Inside a trolley's cabinet door, this part swings behind a post and holds the door shut. Depths are from the door's outer face; other sizes are from the turning axis.

- Spindle: 10 mm, flats 8 apart that face sideways when the blade is upright, ending 28 mm deep, with a 3.3 mm pilot for a 4.2 × 16 pan-head screw.
- A ring spring, 13.5 mm outside, seats 14.5 mm deep and works at 3.2 mm height. The door's boss, 17.5 mm across, ends 16.7 mm deep and limits lift to 1 mm. Between upright and level, the knob's detent lifts the cam 0.7 mm toward the door's outer face.
- Post edge: 29.8 mm to the side, rear face 35 mm deep. Its notch is clear to 40 mm sideways, 10 below and 29 above the axis.
- Swing: from upright to level. Door stops at 11 to 13.5 mm radius, reaching 31 mm deep, stand 1.65 mm past each centre line, receding by 0.6°.
- Load at the post: 50 N.
- Free depth: 44 mm.
- 10,000 a year; cleaned with alcohol.

The blade must pass behind the post without scraping, then hold 50 N. Its front face rests 36.2 mm deep, 1.2 mm behind the post's edge. The detent's lift leaves 0.5 mm of that during the turn, and the full 1 mm lift leaves 0.2 mm. With only 0.8 mm at rest, the blade would overlap the edge by 0.2 mm at full lift and scrape. The blade is 7.6 mm thick, which puts its back 43.8 mm deep, within the free depth; at 8 mm it would stand 0.2 mm beyond. It reaches 36 mm from the axis, 6 mm past that edge, and a 1.5 mm bevel leads it in.

The blade thickens from the hub to 7.6 mm and is pocketed from behind to keep its walls even. Its weakest section, 15 mm out, has about 29 mm³ of modulus: 50 × 17/29 = 29 MPa, which acetal carries. Acetal also slides well on the post.

The hub's socket fits the spindle's flats with 0.14 mm a side at its mouth, closing to 0.03 mm at its end. Its face lies 17.7 mm deep, against the spring and 1 mm from the door's boss. A 3.6 mm web beside the hub meets the two stops and sets the quarter turn. The screw's head sits in a recess behind.

All features lie along the spindle, so a straight-pull mould makes it.

The model, in CadQuery:

```python
"""Cam. Turns about z; the blade points along y.

z = 0 lies 8 mm behind the door's outer face, and z points out of the door.
"""

import cadquery as cq

WALL = 3
DRAFT = 1
RIB_DRAFT = 0.6
CLEAR = 4.8
POST_D = 35
KEEPER_Z = 16
AXIS_OUT = 8
SPINDLE, FLATS, SPINDLE_END, BEARING_END, SPRING_H = 10, 8, -20, -6.5, 3.2
STOP_R = 12
CAM_WEB = 3.6
CAM_PLAY = 1.2  # behind the post's edge at rest; the knob lifts the cam by up to 1
CAM_L, CAM_T, CAM_HUB, CAM_TIP = 36, 7.6, 17, 12
CAM_Z = KEEPER_Z - POST_D - AXIS_OUT - CAM_PLAY


def blade(z0, z1):
    """The blade's plan, extruded from z0 to z1 and narrowing on the way."""
    return (
        cq.Workplane("XY", origin=(0, (CAM_L - CAM_TIP / 2) / 2, z0))
        .slot2D(CAM_L + CAM_TIP / 2, CAM_TIP, 90)
        .extrude(z1 - z0, taper=DRAFT)
    )


def pad(size, z0, z1, y=0, r=0, draft=DRAFT):
    """Rectangular pad, rib or pocket, with corners of radius r."""
    plan = cq.Workplane("XY", origin=(0, y, z0)).rect(size[0] - 2 * r, size[1] - 2 * r)
    if r:
        plan = plan.offset2D(r)
    return plan.extrude(z1 - z0, taper=draft)


def round_boss(d, z0, z1, draft=RIB_DRAFT):
    """Round boss or hole."""
    return cq.Workplane("XY", origin=(0, 0, z0)).circle(d / 2).extrude(z1 - z0, taper=draft)


back, parting = CAM_Z - CAM_T, CAM_Z - WALL

cam = blade(parting, CAM_Z).faces(">Z").edges().chamfer(1.5)  # leads the blade in behind the post
cam = cam.union(blade(parting, back))
cam = cam.cut(
    cq.Workplane("YZ")
    .polyline([(-CAM_TIP, back), (CAM_L - CAM_TIP, back), (CAM_HUB / 2 - 3, parting), (-CAM_TIP, parting)])
    .close()
    .extrude(CAM_TIP, both=True)
)
cam = cam.union(round_boss(CAM_HUB, parting, BEARING_END - SPRING_H, DRAFT))
cam = cam.union(
    pad((CAM_WEB, 8), CAM_Z, BEARING_END - SPRING_H, STOP_R - 1, draft=RIB_DRAFT)
)  # meets the door's stops
cam = cam.cut(pad((CAM_TIP - 5, CAM_L - 12), back, parting, CAM_L / 2 + 3.5, 3))
cam = cam.cut(round_boss(CAM_HUB - 2 * WALL, back, SPINDLE_END - WALL))
cam = cam.cut(round_boss(CLEAR, back, SPINDLE_END, 0))

socket = round_boss(SPINDLE + 0.34, BEARING_END, SPINDLE_END).intersect(
    pad((FLATS + 0.34, CAM_HUB), BEARING_END, SPINDLE_END, draft=RIB_DRAFT)
)
cam = cam.cut(socket)

result = cam
```
